The robot's position memory has a battery in a pocket on top of the base. Somebody changes it about once a year, often in a dusty hall, with one hex key. Design what closes the pocket.

- Pocket: 74 × 96 mm with 10 mm corners, in a flat milled face that looks up. Nothing inside rises to the face.
- Beside one long side of the pocket, a stop pin in a urethane sleeve stands on the same face, 50 mm across and 58 mm high. Its centre is 73 mm from the pocket's middle across the short side, and 18 mm along the long side.
- Four M4 threads, at ±43 mm across the short side and ±34 mm along the long side, from the pocket's middle.
- A foam gasket, 1.5 mm thick, lies round the pocket and must be pressed to 1 mm.
- People lean a hand on it: 150 N in the middle, without opening the joint.
- 400 are needed a year.

Since nothing in the pocket stands above the face, a flat sheet does the job, and the laser makes it without a bend or a tool.

It is 94 × 118 mm, which is 10 mm past the pocket on the long sides and 11 mm on the short ones. That strip is the gasket's width, and the four 4.5 mm holes lie in it. The corners have a radius of 21 mm, so the strip stays at least 10 mm wide round the pocket's corners.

The stop's sleeve sets the width. Its edge is 73 − 25 = 48 mm from the pocket's middle, so with 11 mm on the long sides too, the lid would be 96 mm wide and touch it. At 94 mm there is a gap of 1 mm whichever way round the lid goes on, and 1.75 mm of steel outside each hole. The gasket needs the same outline, so its designer is asked to make it 94 mm wide too, or 1 mm of foam along each long side lies outside the lid and isn't pressed.

The thickness is 1.9 mm of DC01. A hand's 150 N in the middle of the 74 mm span bows it by about 0.15 × 150 × 74² / (205,000 × 1.9³) = 0.1 mm, well under the 0.5 mm by which the foam is squeezed, so the joint stays shut. The sheet is deburred and painted, because it is handled at every battery change.

CAD program (FreeCAD, mm):

```python
"""Battery lid. The origin is on the robot's first axis; the pocket's middle is at x = 73, y = 254.
x runs across the pocket's short side, and the lid's underside is at z = 0."""

import FreeCAD as App
import Part
from FreeCAD import Vector

CLEARANCE = {4: 4.5}
THIN = 1.9
BATTERY_LID_OUTLINE = (26, 120, 195, 313, 21)  # its long sides clear the sleeve of the stop pin by 1
BATTERY_LID_SCREWS = [(u, v) for u in (30, 116) for v in (220, 288)]

u0, u1, v0, v1, r = BATTERY_LID_OUTLINE
lid = Part.makeBox(u1 - u0, v1 - v0, THIN, Vector(u0, v0, 0))
lid = lid.makeFillet(r, [e for e in lid.Edges if e.BoundBox.ZLength > THIN / 2])

holes = [Part.makeCylinder(CLEARANCE[4] / 2, THIN + 2, Vector(u, v, -1)) for u, v in BATTERY_LID_SCREWS]

result = lid.cut(holes)
Part.show(result)
```
